This part ties a leg brace's motor drive to its calf shell. Datum: ankle axis, x forward, y up the shank.

Outer face:
- Gearcase: M3 threads (−5,28), (−5,37.5), (14,37.5), (14,47); 4 mm dowels (14,28), (−5,47); a set screw to reach at (−22,24).
- Motor bracket: M3 (−28,95.5), (3,95.5); dowels (−19,95.5), (−6,95.5).
- Cover to close: sides at x = −38 and 25, upper corners (25,95), (−17,218), (−38,218), radius 5; M3 (18,58), (−1,146).
- Lead holder: M3 (−26,208.5).

Inner face, against the shell:
- M4 screws to receive: (6,70), (3,128), (−14,187).
- M3 screws passing to the cover: (−31.5,58), (−31.5,198).

Also:
- An arm turns about the axis in this layer. Its head has a radius of 22 mm; below y = 10 it swings wider.
- Load: 42 N m from the gearcase.
- Low weight; sweat and wipes; 100 a year.

All neighbours meet two parallel planes, so a flat plate does the job: 3 mm of 7075-T6, laser-cut to the cover's outline and anodised against sweat.

The gearcase's dowels lie 26.9 mm apart and bring in 42/0.0269 = 1,560 N each. That presses 130 MPa on the holes, which this alloy bears. Each hole is reamed to 3.98 mm through the plate and the mating piece, screwed together, and then eased to 4.03 mm in the plate alone. So the dowels stay pressed in the mating piece, and take the torque after at most 0.03 mm of slip.

Screws for the drive side enter from the leg's side. Their heads are countersunk 1.7 mm deep, flush with the shell's face, and 1.3 mm of plate stays under them. The shell's M4 screws get clinch nuts in 5.4 mm holes, since 3 mm of aluminium holds only four turns of thread. The nuts must be the hardened stainless kind for sheet up to HRB 90: this plate has about HRB 87, and common steel ones are made for 80 at most.

A 23 mm radius clears the turning arm's head by 1 mm, and the plate ends at y = 14, above the arm's wider part. Two windows save about 12 g between the rows of holes, and a 4 mm hole admits the set screw's key.

The part in build123d (millimetres):

```python
"""Outer shank frame."""

from build123d import *

FRAME_T = 3
ARM_HEAD_R = 22
CLINCH_HOLE = 5.4  # M4 self-clinching nut
M3_HOLE = 3.4
M3_SINK = 6.72
DOWEL_SLIP = 4.03
MODULE = 1
WHEEL_TEETH = 32
WORM_PITCH_D = 12
WHEEL_PITCH_D = MODULE * WHEEL_TEETH
CENTRES = (WORM_PITCH_D + WHEEL_PITCH_D) / 2
WORM_X = -CENTRES
LUG_SCREWS, LUG_DOWELS = [(-5, 28), (-5, 37.5), (14, 37.5), (14, 47)], [(14, 28), (-5, 47)]  # the dowels carry the torque
RING_LOCK = (WORM_X, 24)
GEARHEAD_Y = 102
BRACKET_L = 10
BRACKET_SCREWS, BRACKET_DOWELS = ([(x, GEARHEAD_Y - BRACKET_L + 3.5) for x in row] for row in ((-28, 3), (-19, -6)))
COVER_BASE = [(-38, -26), (-7, -26), (-1, -23), (13, -20.5), (25, -7), (25, 95), (-17, 218), (-38, 218)]
COVER_CORNER_R = 5
COVER_SCREWS = [(18, 58), (-31.5, 58), (-1, 146), (-31.5, 198)]
SHANK_FRAME_FROM = 14
SHANK_FRAME_WINDOWS = [((-20, 74), 26, 14), ((-22, 143), 72, 16)]
SHELL_SCREWS = [(6, 70), (3, 128), (-14, 187)]
THROUGH_SCREWS = COVER_SCREWS[1::2]  # the cover's rear screws hold the shell too
CONDUIT_SCREW = (-26, 208.5)
FLIP = Rot(180, 0, 0)


def outline(corners, radius=0):
    """A polygon with rounded corners."""
    area = sum(a[0] * b[1] - a[1] * b[0] for a, b in zip(corners, corners[1:] + corners[:1]))
    with BuildSketch() as sketch:
        Polygon(*(corners if area > 0 else corners[::-1]), align=None)
        if radius:
            fillet(sketch.vertices(), radius)
    return sketch.sketch


def flat_screws():
    return LUG_SCREWS + BRACKET_SCREWS + COVER_SCREWS[::2] + [CONDUIT_SCREW]


with BuildPart() as frame:
    with BuildSketch() as profile:
        add(outline([(COVER_BASE[0][0], SHANK_FRAME_FROM), (COVER_BASE[5][0], SHANK_FRAME_FROM), *COVER_BASE[5:]]))
        fillet(profile.vertices().filter_by(lambda v: v.Y > SHANK_FRAME_FROM), COVER_CORNER_R)
        Circle(ARM_HEAD_R + 1, mode=Mode.SUBTRACT)
        fillet(profile.vertices().group_by(Axis.Y)[0], 2)
        for at, length, width in SHANK_FRAME_WINDOWS:
            with Locations(at):
                SlotOverall(length, width, rotation=90, mode=Mode.SUBTRACT)
        with Locations(*SHELL_SCREWS):
            Circle(CLINCH_HOLE / 2, mode=Mode.SUBTRACT)
        with Locations(*THROUGH_SCREWS):
            Circle(M3_HOLE / 2, mode=Mode.SUBTRACT)
        with Locations(*LUG_DOWELS, *BRACKET_DOWELS):
            Circle(DOWEL_SLIP / 2, mode=Mode.SUBTRACT)
        with Locations(RING_LOCK):  # for the key
            Circle(2, mode=Mode.SUBTRACT)
    extrude(amount=FRAME_T)
    with Locations(*[Pos(x, y, 0) * FLIP for x, y in flat_screws()]):
        CounterSinkHole(M3_HOLE / 2, M3_SINK / 2, FRAME_T, 90)

result = frame.part
```
